This piece joins the middle of a toy loader's chassis and carries its swinging arm. 20,000 a year, used indoors. Datum: the piece's centre at the height of the sleeves' axes, x across, y lengthwise, z up.

- Holds two steel sleeves along y at x = ±9.5, without play. Each is 20 long and 6.5 round, with a flat facing up, 4.2 above its axis and 4.4 wide.
- M3 screws enter each sleeve from above at y = ±5.25. Their 4 mm heads stand 8.5 to 10.7 above the axis.
- M5 legs enter the sleeves from both ends, past nuts whose faces lie at y = ±11.1.
- An upright M4 pivot screw at y = -6.5 carries two thin nuts, 7 across flats and 2 thick. It must not turn. A 9 mm washer clamps it from below with 210 N.
- An upright M3 x 18 screw at y = 7.6, head down, has its tip at z = 14.85. An M3 nut, 5.5 across flats, clamps it from above.
- The arm can tilt the pivot with about 200 N mm.

The sleeves must sit without play, yet a mould cannot hold a tight bore over 20 mm. I mould the piece in PP and leave 0.12 mm or more round each sleeve, with four crush ribs that bite 0.04 mm. A shoulder stops the sleeve where its holes lie under the towers. The pockets run along y, so two slides form them.

Each screw gets a tower whose bore widens from 4.05 mm at its foot to 4.2 mm at its mouth and guides the 4 mm head. The shells are 22.2 long and fill the room between the nuts.

A 1.8 mm web joins both shells. That is too thin for the pivot, so a pad 11.4 wide and 5.7 deep surrounds it. A hexagon 7.1 across and 2 deep in its top keys the lower nut, and the second nut jams on that.

The other screw stands in a 5.8 mm boss that reaches 3.15 below centre. With 18 mm of screw, that puts the tip at 14.85.

CAD program (CadQuery, mm):

```python
"""Centre connector. Two shells on a web, with a pad for the pivot screw and a boss for the steady screw. It carries the turret, so it grips its sleeves."""

import math
import cadquery as cq

M3_CLEAR = 3.2
M4_CLEAR = 4.2
M4_THIN_NUT = 2
M5_NUT = 4.7
POST_WASHER_T = 1
DRAFT, EDGE_R = 0.6, 0.4
HOLE_PITCH = 10.5  # of each sleeve's two tapped holes
BARREL_D, FLAT_AT, FLAT_W, FLAT_R = 6.5, 4.2, 4.4, 0.5
SLEEVE_L = 20
LEAD_IN = 0.3
LEG_PITCH = 13
SADDLE_ROWS = [(0, 22.6, 10.6, 5), (5, 21, 10.3, 4.5), (10.3, 12.6, 9.6, 2.5)]  # height, length, width, corner radius
SADDLE_W = SADDLE_ROWS[0][2]
SADDLE_SEAT = 2.7
CLIP_BASE = BARREL_D / 2 + SADDLE_SEAT  # from the axis of the axle barrel or upright post that a U-bolt's M5 legs clamp, to their nuts
WHEEL_D = 32
WHEEL_W = 6.4
WEB_T = 1.4
POCKET_PLAY = 0.12
RIB_R, RIB_BITE, RIB_FROM, RIB_TURNS = 0.5, 0.04, 1, (21, 159, 225, 315)  # crush ribs hold the piece on its sleeves
EAR_REACH = 8.5
SOCKET_END = 10.5
BLOCK_SECTION = [(4.7, 0), (4.5, 2.5), (2.9, 5.4), (-2.9, 5.4), (-4.5, 2.5), (-4.7, 0), (-4.5, -2.1), (-2.1, -4.6), (2.1, -4.6), (4.5, -2.1)]
TOWER_D, TOWER_BORE, TOWER_TOP, TOWER_R = 5.8, 4.05, 10.5, 0.3
DECK_T, BOSS_D = 1.8, 5.8  # the web that joins both inner blocks
PAD_W, PAD_OVER, PAD_UNDER, NUT_POCKET_AF = 11.4, 3.6, 2.1, 7.1  # carries the pivot, and keys its nut
WHEELBASE = 56.5
CLIP_X = 16
AXLE_Z, MID_Y = WHEEL_D / 2, WHEELBASE / 2
POST_Y, POST_Z = MID_Y - LEG_PITCH / 2, AXLE_Z + CLIP_BASE + POST_WASHER_T
DECK_Z = POST_Z + SADDLE_W / 2  # height of the sleeves' axes above the floor
BLOCK_L = 2 * (POST_Y - CLIP_BASE - M5_NUT)
INNER_X = CLIP_X - LEG_PITCH / 2
PIVOT_AT, STEADY_AT = -6.5, 7.6  # the steady screw's tip props the turntable's rim when a hand lifts the boom
SHOULDER_Z = 66
TABLE_Z = SHOULDER_Z - EAR_REACH - SOCKET_END - WEB_T / 2
STEADY_L = 18
BOSS_H = DECK_Z + STEADY_L - TABLE_Z + WHEEL_W / 2


def lean(depth, degrees=DRAFT):
    """How far a drafted face moves in over that depth."""
    return depth * math.tan(math.radians(degrees))


def barrel_section(along, grow=0.0):
    """The section of every sleeve and barrel, with its flat toward +Z, at that place along Y."""
    r, corner, x, y = BARREL_D / 2 + grow, FLAT_R + grow, FLAT_W / 2 - FLAT_R, FLAT_AT - FLAT_R
    rise = math.atan2(y, x) - math.acos((r - corner) / math.hypot(x, y))
    half = (rise + math.pi / 2) / 2
    low = (r * math.cos(rise), r * math.sin(rise))
    high = (x + corner * math.cos(rise), y + corner * math.sin(rise))
    mid = (x + corner * math.cos(half), y + corner * math.sin(half))
    return (
        cq.Workplane("XZ", origin=(0, along, 0))
        .moveTo(x, y + corner)
        .lineTo(-x, y + corner)
        .threePointArc((-mid[0], mid[1]), (-high[0], high[1]))
        .lineTo(-low[0], low[1])
        .threePointArc((0, -r), low)
        .lineTo(*high)
        .threePointArc(mid, (x, y + corner))
        .close()
        .val()
    )


def crush_ribs(floor, depth):
    """Four straight ribs that rise from a pocket's floor, grip along their whole length and end in a lead-in."""
    straight = depth - 2 * RIB_FROM
    rib = (
        cq.Workplane("XZ")
        .polyline([(0, 0), (RIB_R, 0), (RIB_R, straight), (RIB_R / 4, straight + RIB_FROM), (0, straight + RIB_FROM)])
        .close()
        .revolve(360, (0, 0, 0), (0, 1, 0))
        .val()
    )
    reach = BARREL_D / 2 - RIB_BITE + RIB_R
    turns = [math.radians(turn) for turn in RIB_TURNS]
    return (
        cq.Workplane(floor)
        .pushPoints([(reach * math.cos(turn), reach * math.sin(turn)) for turn in turns])
        .eachpoint(lambda at: rib.moved(at), True)
    )


def block_rooms():
    """Along Y: the pocket that a sleeve slides into from +Y, and the front leg's way through the shoulder that stops it.
    Between ribs the sleeve is pressed home, and the shoulder sets its holes under the towers."""
    end, floor = BLOCK_L / 2, -SLEEVE_L / 2
    wide = POCKET_PLAY + lean(end - floor)
    rooms = []
    for rows in ([(floor, POCKET_PLAY), (end - LEAD_IN, wide), (end, wide + LEAD_IN / 2)], [(floor, -LEAD_IN), (-end, POCKET_PLAY)]):
        sections = [barrel_section(y, grow) for y, grow in rows]
        rooms.append(cq.Workplane(obj=cq.Solid.makeLoft(sections, True)))
    ribs = crush_ribs(cq.Plane(origin=(0, floor, 0), xDir=(-1, 0, 0), normal=(0, 1, 0)), SLEEVE_L)
    rooms[0] = rooms[0].cut(ribs)
    return rooms


def block():
    """A shell for one sleeve along Y, with a tower over each of its tapped holes."""
    pocket, way = block_rooms()
    height = TOWER_TOP - FLAT_AT + 1
    tower = cq.Solid.makeCone(TOWER_D / 2 + lean(height, 1), TOWER_D / 2, height)
    bore = cq.Solid.makeCone(TOWER_BORE / 2, TOWER_BORE / 2 + lean(height), height)
    holes = cq.Workplane(origin=(0, 0, FLAT_AT - 1)).pushPoints([(0, -HOLE_PITCH / 2), (0, HOLE_PITCH / 2)])
    return (
        cq.Workplane("XZ", origin=(0, BLOCK_L / 2, 0))
        .polyline(BLOCK_SECTION)
        .close()
        .extrude(BLOCK_L)
        .edges("|Y")
        .filter(lambda e: abs(e.Center().z) > 1)
        .fillet(1.2)
        .faces("<Y or >Y")
        .edges()
        .fillet(EDGE_R)
        .union(holes.eachpoint(lambda at: tower.moved(at), True))
        .faces(">Z")
        .edges()
        .fillet(TOWER_R)
        .cut(holes.eachpoint(lambda at: bore.moved(at), True))
        .cut(pocket)
        .cut(way)
    )


shell, front, back = block(), -BLOCK_L / 2, BLOCK_L / 2 + 2 * PIVOT_AT
steady = cq.Vector(0, STEADY_AT, 0)
web = (
    cq.Workplane()
    .box(2 * (INNER_X - BLOCK_SECTION[0][0] + 0.5), BLOCK_L, DECK_T / 2, centered=(True, True, False))
    .union(cq.Workplane(obj=cq.Solid.makeCone(BOSS_D / 2 + lean(BOSS_H, 1), BOSS_D / 2, BOSS_H, steady)))
    .cut(cq.Workplane(obj=cq.Solid.makeCone(M3_CLEAR / 2, M3_CLEAR / 2 + lean(BOSS_H), BOSS_H, steady)))
    .mirror("XY", union=True)
)
pad = (
    cq.Workplane("YZ", origin=(-PAD_W / 2, 0, 0))
    .polyline([(front, -PAD_UNDER), (back, -PAD_UNDER), (back + lean(PAD_OVER, 2), 0), (back, PAD_OVER), (front, PAD_OVER)])
    .close()
    .extrude(PAD_W)
)
nut_pocket = (
    cq.Workplane(origin=(0, PIVOT_AT, PAD_OVER - M4_THIN_NUT))
    .polygon(6, NUT_POCKET_AF / math.cos(math.pi / 6))
    .extrude(M4_THIN_NUT)
)
pivot_hole = cq.Workplane(origin=(0, PIVOT_AT, -PAD_OVER)).circle(M4_CLEAR / 2).extrude(2 * PAD_OVER)
web = web.union(pad).cut(nut_pocket).cut(pivot_hole)

connector = web.union(shell.translate((-INNER_X, 0, 0))).union(shell.translate((INNER_X, 0, 0)))

result = connector
```
